Boiling oil in a diffusion pump throws droplets that must not reach the jets. This part stops them over the outer boiler area and lets vapour through. All heights are above the boiler floor.

- Outermost boiler fin: a ring 164 mm outside, 9 mm high, with a 3 mm chamfer on top.
- A vapour tube of 50.8 mm stands in the centre.
- The jet base is lowered on afterwards. Its flat underside is at 38 mm, from 156 to 187 mm diameter.
- Vapour passages above total about 2,700 mm².
- Three grooves in the floor, 10 mm wide and 3 mm deep, carry returning oil inward across the fin's edge and must stay open.
- Oil at up to 240 °C, vacuum. It comes out for washing without tools. 400 a year.

An upside-down cup with a hole in its bottom needs no fastener here. Its wall stands on the floor round the outer fin with 0.8 mm a side, and the fin's chamfer guides it down. The top is at 37.4 mm, so the jet base leaves it less than 1 mm to lift. Once the base is out, the cup lifts off by hand.

The lid reaches inward to a 90 mm hole and covers the outer fins. Between that hole and the vapour tube remain about 4,300 mm², more than all the passages above, so the baffle does not throttle the jets.

Returning oil passes below the rim in the floor's grooves, so the rim itself stays plain.

It is spun from 1 mm 304 and trimmed, with a 3 mm inside corner radius. It carries no load beyond its own weight.

The part in CadQuery (millimetres):

```python
"""Splash baffle, drawn upside down: z = 0 (floor_z) is the inside of the lid, and the rim at top_z stands on the boiler floor."""

import cadquery as cq

FIN_T = 5
CHANNEL_W = 10
CHANNEL_RADII = [12 + (CHANNEL_W + FIN_T) * k for k in range(5)]
FIN_R = CHANNEL_RADII[-1] + CHANNEL_W / 2 + FIN_T
JET_T = 1
SPLASH_BAFFLE = [(45, 0), (FIN_R + 0.8, 0), (FIN_R + 0.8, 36.4)]  # the outer fin's chamfer leads it home

thickness = JET_T
radius = 3 * thickness

(inner_r, floor_z), (wall_r, _), (_, top_z) = SPLASH_BAFFLE

result = (
    cq.Workplane("XZ")
    .moveTo(inner_r, floor_z)
    .lineTo(wall_r - radius, floor_z)
    .tangentArcPoint((wall_r, floor_z + radius), relative=False)
    .lineTo(wall_r, top_z)
    .lineTo(wall_r + thickness, top_z)
    .lineTo(wall_r + thickness, floor_z + radius)
    .tangentArcPoint((wall_r - radius, floor_z - thickness), relative=False)
    .lineTo(inner_r, floor_z - thickness)
    .close()
    .revolve(360, (0, 0), (0, 1))
)
```
